- Function: a plunger ahead of an air cylinder's piston. Near the end of the stroke it enters a lip seal in the front cap and so traps air that slows the load. At least 18 mm of the stroke should be cushioned.
- Datum: the piston's front face, on which it bears.
- Rod: 15.97 mm, with a shoulder 3 mm ahead of the datum; from there back it is 10.96 mm. The shoulder's outer edge is chamfered by 0.3 mm. The clamping force of the piston group, 10 kN, passes from piston to shoulder through this part.
- At the end of the stroke, the seal's lip is 5.7 mm ahead of the datum and the rod's bush 30.8 mm. The lip is 19.2 mm across when free and needs about 0.4 mm of grip all round. The throat behind it is 22.5 mm wide.
- Entry speed up to 1 m/s.
- 10,000 pieces a year.

The grip asked of the lip sets the outside at 20 mm, which leaves 1.25 mm in the throat for air. Over the 15.97 mm rod that makes a sleeve with a 16 mm bore and a 2 mm wall. I turn and bore it from 6061-T6 bar in one chucking, so that outside and bore run true; aluminium adds little to the moving mass.

It is 27 mm long and stops 3.8 mm short of the bush. The last 3 mm taper at 20° to 17.8 mm, smaller than the free lip, so the nose opens the lip instead of striking it. From first contact to the end of the stroke is 19.4 mm.

At the piston a 3 mm flange with an 11 mm bore reaches in under the rod's shoulder. The contact ring is 72.4 mm², so the clamping force gives 138 MPa, about half of the yield strength. A chamfer in the flange's bore clears the corner of the rod's shoulder.

The model, in FreeCAD:

```python
"""Cushion sleeve."""

import math
import FreeCAD as App
import Part
from FreeCAD import Vector

BREAK = 0.3
LEAD_ANGLE = 20  # lead-in for seals
JOURNAL_BORE = 11
CUSHION_D, CUSHION_LENGTH, CUSHION_TAPER, CUSHION_ANGLE = 20, 27, 3, LEAD_ANGLE
SLEEVE_BORE, SLEEVE_FLANGE, SLEEVE_CHAMFER = 16, 3, 0.5


def rise(length, angle):
    return length * math.tan(math.radians(angle))


def section(outline):
    """The half section of a round piece, to be revolved about Z."""
    points = [Vector(r, 0, z) for r, z in outline]
    return Part.Face(Part.makePolygon(points + points[:1]))


CUSHION_OUTLINE = [(CUSHION_D / 2 - rise(CUSHION_TAPER, CUSHION_ANGLE), CUSHION_LENGTH), (CUSHION_D / 2, CUSHION_LENGTH - CUSHION_TAPER), (CUSHION_D / 2, 0)]
SLEEVE_INSIDE = [(SLEEVE_BORE / 2 + BREAK, CUSHION_LENGTH), (SLEEVE_BORE / 2, CUSHION_LENGTH - BREAK), (SLEEVE_BORE / 2, SLEEVE_FLANGE),
                 (JOURNAL_BORE / 2 + SLEEVE_CHAMFER, SLEEVE_FLANGE), (JOURNAL_BORE / 2, SLEEVE_FLANGE - SLEEVE_CHAMFER), (JOURNAL_BORE / 2, 0)]

sleeve = section(CUSHION_OUTLINE + SLEEVE_INSIDE[::-1]).revolve(Vector(0, 0, 0), Vector(0, 0, 1), 360)

result = sleeve
Part.show(result)
```
